Upright holder inside a lamp housing, for a lens barrel and the shutter's actuator. Datum: centre of the underside.

- Beam axis: z = 61.
- Barrel: 49.96 mm across, pushed in from the rear; its 56 mm flange seats on the rear face. It must lock, yet come out for cleaning.
- Actuator: 30 mm body on the front face, shaft axis at z = 113. The 4 mm shaft passes through. Two M3 screws from the rear at x = ±11. The shutter's hub starts 17 mm behind the front face. Its 50 mm blade, 26 mm behind that face, covers the barrel when shut and swings 60° aside.
- Floor plate below: M4 screws at x = ±36, entering 8.5 mm.
- Housing: 191 mm wide inside.
- Load: 0.15 N m from the actuator.
- Warm, with strong ultraviolet; stray reflections are unwelcome.
- 120 a year.

Barrel and actuator must keep their 52 mm spacing, so one plate holds both, bored in one setup. It is milled from 6061 and anodised black, which stands the ultraviolet and reflects little.

At 12 mm thick it leaves 5 mm before the shutter's hub and takes the M4 threads in its lower edge. The foot is 90 mm wide. Above z = 70 the sides taper to 40 mm at the top, z = 130, since the 30 mm actuator needs no more; the barrel's bore, which reaches z = 86, still keeps 20 mm of metal beside the taper.

The 50 mm bore leaves 20 mm of metal on each side. An M4 set screw through one side locks the barrel against its flange. For cleaning, the shutter's hub and blade must first come off the shaft; slackening the set screw then frees the barrel. Swinging the blade aside is not enough: at 60° its centre is 52 mm from the beam axis, and blade and flange need 25 + 28 = 53 mm. An 8 mm hole clears the shaft. The actuator's torque puts only 0.15 / 0.022 = 7 N on each M3 screw.

The part in FreeCAD (millimetres):

```python
"""Integrator stand."""

import FreeCAD as App
import Part
from FreeCAD import Vector

UP, LEFT, BACK = Vector(0, 0, 1), Vector(-1, 0, 0), Vector(0, 1, 0)

CLEARANCE = {2: 2.4, 2.5: 2.9, 3: 3.4, 4: 4.5, 5: 5.5, 6: 6.6, 8: 9}
BEAM_Z = 61
STAND_HOLES = [(-36, 0), (36, 0)]
SHUTTER_R = 52
ACTUATOR_HOLES = [(-11, 0), (11, 0)]


def mirrored(half):
    """A closed outline from its right half."""
    return [*half, *[(-x, z) for x, z in reversed(half)], half[0]]


def drill(d, depth, points, way):
    return [Part.makeCylinder(d / 2, depth, Vector(*p), way) for p in points]


def make_integrator_stand():
    points = mirrored([(45, 0), (45, 70), (20, BEAM_Z + SHUTTER_R + 17)])
    profile = Part.Face(Part.makePolygon([Vector(x, -6, z) for x, z in points]))
    stand = profile.extrude(Vector(0, 12, 0))
    corners = [e for e in stand.Edges if e.BoundBox.YLength > 11 and e.CenterOfMass.z > 1]
    stand = stand.makeFillet(6, corners)

    holes = drill(50, 12, [(0, -6, BEAM_Z)], BACK)
    holes += drill(8, 12, [(0, -6, BEAM_Z + SHUTTER_R)], BACK)
    holes += drill(CLEARANCE[3], 12, [(x, -6, BEAM_Z + SHUTTER_R + z) for x, z in ACTUATOR_HOLES], BACK)
    holes += drill(4, 12, [(x, y, 0) for x, y in STAND_HOLES], UP)
    holes += drill(4, 21, [(45, 0, BEAM_Z)], LEFT)
    for hole in holes:
        stand = stand.cut(hole)
    return stand.removeSplitter()


result = make_integrator_stand()
Part.show(result)
```
